A vacuum gripper needs two straight carriers for its suction cups, one on each side. All positions run along the carrier, in mm from the robot's twist axis.

- Above it lies the gripper's plate, from 60 to 245, with M4 screws at 75 and 225.
- Two cup mounts hang below it, at 125 and 275, each held by two M4 screws 44 apart.
- A crossbar, 20 wide, lies on top at 325 and ties the outer ends together with one M4 screw on each side.

The two carriers share a 6 kg carton, so each cup holds 15 N at rest and a few times that in fast moves. Customers change carton sizes and want to shift the cups themselves without drilling. Weight counts, as it takes from the wrist's torque. That makes 2,000 carriers a year.

Cups that shift without drilling call for a slot along the whole length. Extruded 20 x 20 mm profile in 6063-T6 has a slot of size 6 on all four sides and is sold in bars, so the only work is sawing it to length and tumbling the ends.

Plate and crossbar fasten to the upper slot and the cup mounts to the lower one, all with M4 slot nuts. None of them needs a hole in the rail, and each cup can slide to suit another carton.

The length is 273 mm, from 62 to 335. The outer end is flush with the crossbar. The inner end leaves 13 mm beyond the first screw, which covers the whole slot nut. The farthest cup hangs 30 mm beyond the plate's edge, a short overhang for a load of this size. The profile's hollow core, a 4.2 mm hole, saves a little weight.

The part in FreeCAD (millimetres):

```python
"""Rail, lying along z. The origin is at its middle, 198.5 mm from the twist axis, and +z points to the outer end."""

import math
import FreeCAD as App
import Part
from FreeCAD import Vector


def polar(radius, angle, x=0, y=0):
    return x + radius * math.cos(math.radians(angle)), y + radius * math.sin(math.radians(angle))


def grid(xs, ys, angle=0):
    return [polar(y, angle + 90, *polar(x, angle)) for x in xs for y in ys]


RAIL_X = (62, 335)
RAIL_SLOT = [(10, -9), (10, -3.1), (8.2, -3.1), (8.2, -5.5), (6.6, -5.5), (3.9, -2.8), (3.9, 2.8), (6.6, 5.5), (8.2, 5.5), (8.2, 3.1), (10, 3.1), (10, 9)]  # 20 x 20, slot 6
RAIL_SECTION, RAIL_BORE = [grid([x], [y], 90 * k)[0] for k in range(4) for x, y in RAIL_SLOT], 4.2


length = RAIL_X[1] - RAIL_X[0]

points = [Vector(x, y, -length / 2) for x, y in RAIL_SECTION]
profile = Part.Face(Part.makePolygon(points + points[:1])).extrude(Vector(0, 0, length))
bore = Part.makeCylinder(RAIL_BORE / 2, length + 2, Vector(0, 0, -length / 2 - 1))

result = profile.cut(bore)
Part.show(result)
```
